The arm's upper part turns on the elbow housing by friction, and I need the running face for that joint.

The aluminium housing ends in a flat face 71 mm across, with a 12 mm stem in its centre. The seam between the housing's two halves crosses this face in a straight line, 15 mm from the stem's axis. A phenolic ring, 46 mm inside and 67 mm outside, rubs on your part under 650 N, up to 90 degrees each way, with 5.5 N m of friction.

A pin stands in the housing 19 mm from the stem's axis. Its 5 mm shank passes through your part and its 6 mm head lies on top. It has to stop your part from turning. The rim of the turning plate leaves a room 67.6 mm across; stay under 1.5 mm thick. Sweat gets in. We build 100 a year.

The phenolic must not run on soft aluminium or over a seam, so the housing gets a separate hard-wearing face that bridges both. Stainless 304 sheet stands the sweat and comes flat and smooth. The disc is cut from it and tumbled, so that no burr scores the ring.

It is 67 mm across, like the ring, which leaves 0.3 mm to the plate's rim all round while the disc sits central. The 12.2 mm centre hole clears the stem by 0.1 mm, so the disc shifts by 0.1 mm at most and keeps 0.2 mm to the rim. One pin alone doesn't hold the disc central: with a 13 mm hole it could swing about the pin, and its edge would meet the turning rim 0.2 mm before the hole met the stem. Pressure is low: 650 N on 1,860 mm² is 0.35 MPa.

The thickness follows from the pin. Friction puts 5.5 / 0.019 = 290 N on the edge of its hole, which on 5 × 0.8 mm is 72 MPa, so 0.8 mm is enough. The hole is 5.2 mm: the shank drops through, and the 6 mm head still overlaps it by 0.4 mm all round and keeps the disc down.

The model, in build123d:

```python
"""Wear disc. The lining's running face: it bridges the housing's seam, and the turn pin holds it."""

from build123d import *

LINING_OUT = 67
WEAR_T = 0.8
STEM_D = 12
TURN_PIN_R = 19
STOP_PIN_HOLE = 5
LOW = (Align.CENTER, Align.CENTER, Align.MIN)


def bore(d, z0, z1, at=((0, 0),)):
    """Cuts round holes from z0 to z1."""
    with Locations(*[(x, y, min(z0, z1)) for x, y in at]):
        Cylinder(d / 2, abs(z1 - z0), align=LOW, mode=Mode.SUBTRACT)


def washer(inside, outside, t):
    with BuildPart() as part:
        with BuildSketch():
            Circle(outside / 2)
            Circle(inside / 2, mode=Mode.SUBTRACT)
        extrude(amount=t)
    return part.part


with BuildPart() as part:
    add(washer(STEM_D + 0.2, LINING_OUT, WEAR_T))  # close on the stem, which keeps the disc off the plate's rim
    bore(STOP_PIN_HOLE + 0.2, 0, WEAR_T, [(-TURN_PIN_R, 0)])

result = part.part
```
